An optical encoder sits on the back of a motor. This part lies under its circuit board, closes the gap round the shaft and holds a dust cap. It must not be clamped between board and housing, whose distance must hold at 85 °C. Datum: the housing's encoder seat, 62 mm across; X and Y from the shaft's axis.

- Housing: 16 mm central bore; posts 3 mm high at (0, ±23), 6.5 mm thick, and at (19.2, ±7.5), 5.2 mm thick, with small root radii and 4.5° of draft a side.
- Shaft: 11 mm, turning; the encoder disc's hub on it, 15 mm across, starts at 2 mm.
- Board: 54 mm across, 1.6 thick, resting on the posts. It has a 27 mm opening centred at X = -4.5, is slid in by 4.5 mm toward -X, and must stop where its dowel holes line up.
- Cap: 58 mm bore, rim at 1.5 mm; windows at ±Y, lower edge at 9.4 mm; a 14 mm wide wire notch at -X, with its top at 9 mm. It must fit one way only.
- Wires: they leave through the notch and reach up to 7.2 mm; their plug, 8.8 mm wide, is put in there before the cap.

We need 20,000 a year.

Hooks that must spring, and 85 °C, suggest polycarbonate, injection moulded. The base is a disc 61 mm across and 1.5 thick. A 15.8 mm spigot centres it in the housing's bore, and its 13 mm hole clears the shaft.

Four holes pass over the housing's posts with about 0.2 mm all round, which keeps the base from turning. Three small rests end 0.2 mm below the board, so the clamp stays metal to board. Two pegs inside the board's opening stop it where the dowels can enter.

The cap is centred by a lip with 0.1 mm of play. Two hooks catch its windows, with their barbs at 9.5 mm, 0.1 above the lower edge. Two posts, 7 mm high, stand on the disc in the wire notch and end at 8.5 mm, 1.3 above the wires; a cap put on turned lands on them before it can touch the wires. Blades of the mould reach up through openings under the barbs, so no slides are needed.

The part in CadQuery (millimetres):

```python
"""Encoder base."""

from math import cos, radians, sin, tan
import cadquery as cq

LEAD_IN = 0.3
ENCODER_PILOT_D = 16
ENCODER_SCREW_PITCH, POST_H, POST_R, SCREW_POST_D, DOWEL_POST_D = 46, 3, 0.5, 6.5, 5.2  # four posts carry the encoder board
DOWEL_X = 19.2
DOWEL_PITCH = 15
BASE_D, BASE_T, BASE_BORE, BASE_PILOT_H, BASE_PILOT_PLAY, BASE_POST_PLAY = 61, 1.5, 13, 2, 0.2, 0.2
BASE_RESTS, BASE_REST_D, BASE_REST_GAP = [(-22.5, 0), (14, -16), (14, 16)], 2.5, 0.2
STOP_D, STOP_ANGLE, STOP_PLAY = 2.2, 60, 0.15  # two pegs stop the board within reach of the dowels
LIP_T, LIP_H, LIP_PLAY, LIP_GAP = 1.2, 1.3, 0.1, 10  # centres the cap; it is open at the hooks
CAP_KEY_X, CAP_KEY_L, CAP_KEY_GAP, CAP_KEY_H = -29.5, 1.9, 9.6, 7  # two posts enter the cap's notch, and stop a turned cap above the wires
HOOK_Y, HOOK_T, HOOK_W, HOOK_Z, HOOK_BARB, HOOK_NOSE = 27.4, 1.2, 7, 9.5, 0.8, 2.2
BOARD_T = 1.6
BOARD_OPENING_D = 27
BOARD_SLIDE = 4.5
CAP_ID = 58
CAP_NOTCH_W = 14
CAP_NOTCH_DRAFT = 5


def slope(angle):
    return tan(radians(angle))


ENCODER_POINTS = [(0, side * ENCODER_SCREW_PITCH / 2) for side in (-1, 1)]
DOWEL_POINTS = [(DOWEL_X, side * DOWEL_PITCH / 2) for side in (-1, 1)]
POSTS = [*[(x, y, SCREW_POST_D) for x, y in ENCODER_POINTS], *[(x, y, DOWEL_POST_D) for x, y in DOWEL_POINTS]]


def rectangle(x0, x1, y0, y1):
    return [(x0, y0), (x1, y0), (x1, y1), (x0, y1)]


def revolved(points):
    """A solid of revolution about Z through corners (r, z)."""
    return cq.Workplane("XZ").polyline(points).close().revolve(360, (0, 0), (0, 1))


def pin(d, start, end, angle):
    """A round boss or core pin of diameter d at height start, which narrows toward end."""
    return revolved([(0, start), (d / 2, start), (d / 2 - abs(end - start) * slope(angle), end), (0, end)])


STOP_R = (BOARD_OPENING_D - STOP_D) / 2 - STOP_PLAY
STOP_POINTS = [(STOP_R * cos(radians(a)) - BOARD_SLIDE, STOP_R * sin(radians(a))) for a in (-STOP_ANGLE, STOP_ANGLE)]


def hook_slice(*corners):
    """A section (y, z) through the hook at +Y, as wide as the hook, whose sides have draft."""
    top = HOOK_Z + HOOK_NOSE
    half, half_top = HOOK_W / 2, HOOK_W / 2 - top * slope(3)
    width = (
        cq.Workplane("XZ")
        .polyline([(-half, 0), (half, 0), (half_top, top), (-half_top, top)])
        .close()
        .extrude(-BASE_D)
    )
    return cq.Workplane("YZ").polyline(corners).close().extrude(HOOK_W, both=True).intersect(width)


def hook_relief():
    """The room under a barb, through which the mould reaches it."""
    back = HOOK_Y + HOOK_T
    return hook_slice((back - 0.1, 0), (back + 6, 0), (back + 4, HOOK_Z), (back, HOOK_Z))


def cap_key():
    """The post at +Y beside the wires; its outer side leans like the cap's notch."""
    side, lean = CAP_NOTCH_W / 2 - LIP_PLAY, CAP_KEY_H * slope(1)
    foot = rectangle(CAP_KEY_X, CAP_KEY_X + CAP_KEY_L, CAP_KEY_GAP / 2, side)
    top = rectangle(CAP_KEY_X + lean, CAP_KEY_X + CAP_KEY_L - lean, CAP_KEY_GAP / 2 + lean, side - CAP_KEY_H * slope(CAP_NOTCH_DRAFT))
    return (
        cq.Workplane("XY", origin=(0, 0, BASE_T))
        .polyline(foot)
        .close()
        .workplane(offset=CAP_KEY_H)
        .polyline(top)
        .close()
        .loft()
    )


r, back, tip = (ENCODER_PILOT_D - BASE_PILOT_PLAY) / 2, HOOK_Y + HOOK_T, HOOK_Z + HOOK_NOSE
lip, lip_top = CAP_ID / 2 - LIP_PLAY, BASE_T + LIP_H

base = revolved([(lip - LIP_T, BASE_T), (lip, BASE_T), (lip, lip_top - LEAD_IN), (lip - LEAD_IN, lip_top), (lip - LIP_T + 0.1, lip_top)])
base = base.cut(cq.Workplane("XY").box(LIP_GAP, BASE_D, HOOK_Z))
base = base.union(
    revolved([(BASE_BORE / 2, BASE_T), (BASE_D / 2 - 0.1, BASE_T), (BASE_D / 2, 0), (r, 0), (r, LEAD_IN - BASE_PILOT_H), (r - LEAD_IN, -BASE_PILOT_H),
              (BASE_BORE / 2 + 0.1, -BASE_PILOT_H)])
)

# The holes go over the housing's posts, and are wider below for the posts' roots
for x, y, d in POSTS:
    hole = revolved([(0, 0), (d / 2 + POST_R + BASE_POST_PLAY, 0), (d / 2 + BASE_POST_PLAY / 2, BASE_T), (0, BASE_T)])
    base = base.cut(hole.translate((x, y, 0)))

for x, y in BASE_RESTS:
    base = base.union(pin(BASE_REST_D, BASE_T, POST_H - BASE_REST_GAP, 2).translate((x, y, 0)))
for x, y in STOP_POINTS:
    base = base.union(pin(STOP_D, BASE_T, POST_H + BOARD_T, 1).translate((x, y, 0)))
base = base.union(cap_key()).union(cap_key().mirror("XZ"))

# Two hooks hold the dust cap
hook = hook_slice((HOOK_Y - 0.2, 0), (back - 0.1, 0), (back, HOOK_Z), (back + HOOK_BARB, HOOK_Z), (back + HOOK_BARB - 0.05, HOOK_Z + 0.4), (back - 0.2, tip), (HOOK_Y + 0.05, tip))
for angle in (0, 180):
    base = base.union(hook.rotate((0, 0, 0), (0, 0, 1), angle))
for angle in (0, 180):
    base = base.cut(hook_relief().rotate((0, 0, 0), (0, 0, 1), angle))

result = base
```
